This bonnet clamps a vacuum valve's diaphragms and guides its stem. Heights are from the diaphragms' flat rim, 18.2 to 20.2 mm across; their dome rises 0.35.

- Body: 20.6 mm pilot bore up to 4.2. Two keys, square to the branch, 6 wide, reach 23.6 across and 7.2 high.
- Nut: 24.1 mm bore, 19.4 mm hole; presses down at 7.5 with 12 kN.
- Button: 15.5 mm across; stop its top at 3.55.
- Hardened, silvered stem: 14 mm thread, 3 mm lead, from 6.75 to 20.25, then a 6.94 mm journal. It sinks 0.75.
- Handle: underside sinks to 28.95. Its 4 mm pin, 6.5 off axis, reaches down to 25.45. Stop it, against 710 N, toward the main pipe and 90 degrees clockwise.
- Skirt: 17.4 mm bore, pressed on from 23.7 to 28.3. Below it, a 3/4-20 UNEF nut.

Test helium must reach the rim. Air, 0 to 65 °C; 300 yearly.

One piece has to seal the rim, carry the stem and stop the handle. It is turned from 316 bar with both threads cut on the lathe, then the keyways and notch are milled. The hardened, silvered stem is unlike 316, so their thread is less apt to seize.

The foot's chamfer leaves a land 0.65 mm wide on the diaphragms. At 12,000 / 38.5 = 312 MPa, it yields a little and beds in. The keyways end at the land's outer edge, so it stays unbroken while helium reaches it.

The flange's underside is 0.3 mm above the pilot's top, and its upper face 0.3 mm above the keys. The nut's whole force therefore goes into the land.

Inside, a 15.7 mm bore guides the button and stops it at 3.55 mm. The stem's thread runs out into a 14.3 mm relief, 5 mm long, below the 7 mm guide. With the valve open, 8.9 mm of full thread engages, less than one diameter.

A notch 3.5 mm deep in the crown, open to the cutter, gives the pin both stops.

The part in OpenSCAD (millimetres):

```openscad
// Bonnet.

$fn = 96;

EDGE = 0.3;  // broken edges
CHAMFER = 0.5;
PILOT_D = 20.6;
KEY_W = 6;
LEDGE_Z = 22;  // the valve body's ledge, from the branch's axis; the diaphragms seal on it and flex over its round edge
LEDGE_R = 0.6;
CHAMBER_D = 17;
SHEETS = 3;
SHEET = 0.1;
DOME_H = 0.35;
BUTTON_D = 15.5;
BUTTON_H = 3;
BONNET_D = 19.05;  // 3/4-20 UNEF panel thread
BONNET_H = 28.5;
FOOT_D = PILOT_D - 0.1;
FOOT_H = 4.5;
DOME_ROOM = 0.3;
FLANGE_D = 23.8;
FLANGE_Z = 7.5;
KEYWAY_W = KEY_W + 0.1;
KEYWAY_Y = 9.75;
BUTTON_BORE = BUTTON_D + 0.2;  // the bore's floor stops the button if the stem is backed out
BUTTON_PLAY = 0.2;
CROWN_D = 17.45;
CROWN_H = 3.5;
GUIDE_D = 7;
PIN_D = 4;
STEM_D = 14;
BONNET_DRILLED = 22.5;
RELIEF_D = 14.3;  // the bonnet's thread runs out into this groove
RELIEF_W = 5;
PANEL_T = 3;
SKIRT_Z = 43;  // the skirt's lower edge, also from the branch's axis
BONNET_Z = LEDGE_Z + SHEETS * SHEET;
BUTTON_DEPTH = DOME_H + BUTTON_H + BUTTON_PLAY;
SHOULDER_Z = SKIRT_Z + PANEL_T - BONNET_Z;
DOME_D = CHAMBER_D + 2 * LEDGE_R;
eps = 0.01;

// Revolves an outline of [diameter, height] about the z axis.
module turned(points) {
    rotate_extrude()
        polygon([for (p = points) [p[0] / 2, p[1]]]);
}

module bonnet() {
    difference() {
        turned([
            [DOME_D, 0],
            [FOOT_D - 2 * CHAMFER, 0],  // leaves a narrow land, which 45 Nm on the nut beds in
            [FOOT_D, CHAMFER],
            [FOOT_D, FOOT_H],
            [FLANGE_D, FOOT_H],
            [FLANGE_D, FLANGE_Z - EDGE],
            [FLANGE_D - 2 * EDGE, FLANGE_Z],
            [BONNET_D, FLANGE_Z],
            [BONNET_D, SHOULDER_Z],
            [CROWN_D, SHOULDER_Z + (BONNET_D - CROWN_D) / 2],
            [CROWN_D, BONNET_H - EDGE],
            [CROWN_D - 2 * EDGE, BONNET_H],
            [0, BONNET_H],
            [0, BUTTON_DEPTH],
            [BUTTON_BORE, BUTTON_DEPTH],
            [BUTTON_BORE, DOME_ROOM]
        ]);

        translate([0, 0, -eps])
            cylinder(d = GUIDE_D, h = BONNET_H + 2 * eps);
        cylinder(d = STEM_D, h = BONNET_DRILLED);
        translate([0, 0, BONNET_DRILLED - RELIEF_W])
            cylinder(d = RELIEF_D, h = RELIEF_W);

        // keyways, which also let test gas reach the diaphragms' rim
        for (a = [90, 270])
            rotate([0, 0, a])
                translate([KEYWAY_Y, -KEYWAY_W / 2, -eps])
                    cube([KEYWAY_W, KEYWAY_W, FLANGE_Z + 2 * eps]);

        // the quarter that the stop pin sweeps
        translate([PIN_D / 2 - BONNET_D, -PIN_D / 2, BONNET_H - CROWN_H])
            cube([BONNET_D, BONNET_D, CROWN_H + eps]);
    }
}

bonnet();
```
